The housing of a flat servo motor stands on this ring, which sits on the motor's base and centres the housing. Heights are measured up from the base's seat.
- Base: flat seat 112 mm across; round pilot 96.92 mm js8, 5.9 mm high; four M3 threads on a 102 mm circle, 90° apart.
- Housing: 110 mm across, with a socket 107.5 mm H7 and 2.5 mm deep below. The socket's shoulder must lie at 8.5 mm. The housing's screws pass down into the base.
- Stator core: 96.1 mm in diameter, hanging from the housing down to 6.2 mm. Do not touch it.
- Centring: at most 0.1 mm off centre at nominal sizes, as the motor's air gap is 0.5 mm.
- Passes 2 N m and 22 W of heat to the base.
- Clean-room air, 0 to 40 °C, wiped with isopropanol.
- 300 a year.

One height and two centring fits matter here, so the ring is turned from aluminium 6061-T6 tube, with bore and register cut in one chucking, then nickel-plated.

The 97 mm bore fits the 96.92 mm pilot and clears the core by 0.45 mm. The register is 107.46 mm in the 107.5 mm socket. Together their play allows (0.08 + 0.04)/2 = 0.06 mm off centre.

The housing rests only on the raised inner face, at 8.5 mm. The outer shoulder stops at 5.8 mm, 0.2 mm under the housing's rim, so two faces never compete to set the height. Four 3.4 mm holes run through the raised part, so the screws clamp straight through the contact. They leave 0.8 mm of metal to the bore.

Aluminium carries the heat easily: 22 W × 0.0085 m / (167 W/m K × 0.00168 m²) = 0.7 K across the ring, joints not counted.

The part in build123d (millimetres):

```python
"""Spacer ring."""

from math import cos, radians, sin
from build123d import *

CLEAR = {2.5: 2.9, 3: 3.4, 4: 4.5}
EDGE = 0.4
PLAY = 0.04
PILOT_D = 97
BODY_D = 110
RING_H = 6
TIE_CIRCLE = 102
REGISTER_D = 107.5
REGISTER_H = 2.5
LIP_GAP = 0.2


def polar(r, angle):
    return r * cos(radians(angle)), r * sin(radians(angle))


def circle_of(d, count, start=0):
    return [polar(d / 2, start + 360 * i / count) for i in range(count)]


TIE_HOLES = circle_of(TIE_CIRCLE, 4)
RING_SECTION = [
    (PILOT_D, 0, EDGE), (BODY_D, 0, EDGE), (BODY_D, RING_H - LIP_GAP, EDGE), (REGISTER_D - PLAY, RING_H - LIP_GAP, 0),
    (REGISTER_D - PLAY, RING_H + REGISTER_H, EDGE), (PILOT_D, RING_H + REGISTER_H, EDGE)]


def turned(section):
    with BuildPart() as body:
        with BuildSketch(Plane.XZ) as half:
            Polygon(*[(d / 2, z) for d, z, _ in section], align=None)
            for d, z, size in section:
                if size:
                    chamfer(half.vertices().sort_by_distance((d / 2, z, 0))[0], size)
        revolve(axis=Axis.Z)
    return body.part


with BuildPart() as ring:
    add(turned(RING_SECTION))
    with Locations(*TIE_HOLES):
        Hole(CLEAR[3] / 2)

result = ring.part
```
